- Job: carries a 1.05 kg projection attachment on a studio lamp.
- Datum: rear face, z = 0, with z forward.
- Lamp side: spigot 97 mm across; three lugs at 120°, 9.5 mm wide, from z = 0 to 7, reaching 53.5 mm from the axis. The lamp's flange lies in front of the lugs, so the body there must stay under 97 mm.
- Front side: a barrel of 89.5 mm screws in with an M86×1 male thread 8 mm long. Its shoulder seats at z = 49.
- The lamp's emitter stands inside; keep at least 80 mm clear.
- Load: 200 N sideways, 239 mm ahead of the lugs' front faces, or 48 N·m. The mount is twisted in and out often.
- Warm, dry studio use.
- 3,000 a year.

Three lugs on a thin ring would waste most of a turned blank, and 3,000 a year justifies a die. The ring is therefore die-cast in A380 aluminium and painted silver.

The die parts at the lugs' front faces, z = 7. Behind that the lugs and spigot taper 2°; ahead of it the body tapers 0.8° from 96.4 mm, so it clears the lamp's flange. The bore tapers 1.5°, from 92 to 90 mm. Walls run from 2.3 to 2.8 mm along most of the length and reach 4.7 mm at the thread, which is turned after casting.

If one lug pulls against the other two, it carries 48 N·m / 76 mm = 630 N. Acting 2.5 mm from the root of a 9.5 × 7 mm section, that is about 20 MPa. The 2 mm fillets on the lug's flanks widen its root, but the corner at its front face, where the pull is highest, is drawn sharp. It must be rounded by 0.25 mm in the die; the body is then 96.9 mm there, still under 97 mm.

The weak spot is the 2.4 mm wall that the lug stands on. The 630 N acts 4 mm from the middle of that wall. If 30 mm of the wall's girth shares it, the bending is 630 × 4 / (30 × 2.4² / 6) = 88 MPa, and the direct pull adds 9 MPa. A380 yields at about 160 MPa, 1.6 times the sum of the two. The notch at the corner can use that up, and the 30 mm is an estimate: pull a lug of the first castings with 630 N before the series is made. If it bends or cracks, take 2 mm off the diameter of the die's core: the wall grows to 3.4 mm, and the emitter keeps its 80 mm.

CAD program (CadQuery, mm):

```python
"""Bayonet ring."""

from math import radians, tan
import cadquery as cq

BARREL_THREAD_D = 86  # metric fine
THREAD_L = 8  # of the barrels' joints
SPIGOT_D, LUG_R, LUG_W, LUG_T, LUGS, LUG_FILLET, LUG_EDGE, LUG_DRAFT = 97, 53.5, 9.5, 7, 3, 2, 0.6, 2
BAYONET_L, BAYONET_D, BAYONET_DRAFT = 49, 96.4, 0.8
BEVEL_L, BEVEL_D, BEVEL_EDGE = 4.5, 90.5, 0.8
BAYONET_BORE, CORE_L, CORE_DRAFT = 92, 38, 1.5

bevel_z, thread_z = BAYONET_L - BEVEL_L, BAYONET_L - THREAD_L

lugs = (
    cq.Sketch()
    .circle(SPIGOT_D / 2)
    .parray(LUG_R / 2, 0, 360, LUGS)
    .rect(LUG_R, LUG_W)
    .reset()
    .clean()
    .vertices()
    .filter(lambda v: v.Center().Length < LUG_R - 1)
    .fillet(LUG_FILLET)
    .reset()
    .vertices()
    .filter(lambda v: v.Center().Length > LUG_R)
    .fillet(LUG_EDGE)
    .reset()
)
ring = cq.Workplane("XY", origin=(0, 0, LUG_T)).placeSketch(lugs).extrude(-LUG_T, taper=LUG_DRAFT)

front_r = BAYONET_D / 2 - (bevel_z - LUG_T) * tan(radians(BAYONET_DRAFT))
bayonet = (
    cq.Workplane("XZ")
    .polyline([
        (0, LUG_T),
        (BAYONET_D / 2, LUG_T),
        (front_r, bevel_z - BEVEL_EDGE),
        (front_r - BEVEL_EDGE, bevel_z),
        (BEVEL_D / 2, BAYONET_L),
        (0, BAYONET_L),
    ])
    .close()
    .revolve(360, (0, 0, 0), (0, 1, 0))
)

core_r = BAYONET_BORE / 2 - CORE_L * tan(radians(CORE_DRAFT))
core = (
    cq.Workplane("XZ")
    .polyline([
        (0, 0),
        (BAYONET_BORE / 2, 0),
        (core_r, CORE_L),
        (BARREL_THREAD_D / 2, thread_z),
        (BARREL_THREAD_D / 2, BAYONET_L),
        (0, BAYONET_L),
    ])
    .close()
    .revolve(360, (0, 0, 0), (0, 1, 0))
)

result = ring.union(bayonet).cut(core)
```
